An atomizer on a spraying drone has a cup that surrounds its motor and leads liquid to a spinning disc. This seal keeps the liquid from creeping out at the top of the cup.

- It lies between the flat underside of the motor's flange, 50 mm across, and the cup's rim.
- The rim is a flat ring from 37.5 to 42.8 mm in diameter.
- The motor's body passes through, 36 mm across.
- With the cup screwed home, flange and rim stand 1.65 mm apart.
- Only two M3 screws pull the cup up, and the cup is plastic.
- There is almost no pressure, but herbicides and solvents of every kind.

4,000 pieces a year, fitted by hand.

Chemicals decide the material: FKM stands up to most of what farmers spray. Both faces are flat, so a ring cut from sheet on a steel-rule die seals them without a mould or a groove.

Sheet of 2 mm in a gap of 1.65 mm is squeezed by 0.35 mm, or 18%. That closes small unevenness, and is little enough for two M3 screws and a plastic rim.

The bore is 36.1 mm, so the motor's body centres the ring as it is slipped on. The outside is 44.5 mm. The ring therefore overlaps the rim by 0.7 mm inside and 0.85 mm outside, and still covers it fully if it sits a little off centre.

The model, in FreeCAD:

```python
"""Cup gasket."""

import FreeCAD as App
import Part
from FreeCAD import Vector

GASKET_T = 2


def ring(d0, d1, z0, z1):
    outer = Part.makeCylinder(d1 / 2, z1 - z0, Vector(0, 0, z0))
    inner = Part.makeCylinder(d0 / 2, z1 - z0, Vector(0, 0, z0))
    return outer.cut(inner)


SPINNER_D = 36
CUP_GASKET = (SPINNER_D + 0.1, SPINNER_D + 8.5)

result = ring(*CUP_GASKET, -GASKET_T, 0)
Part.show(result)
```
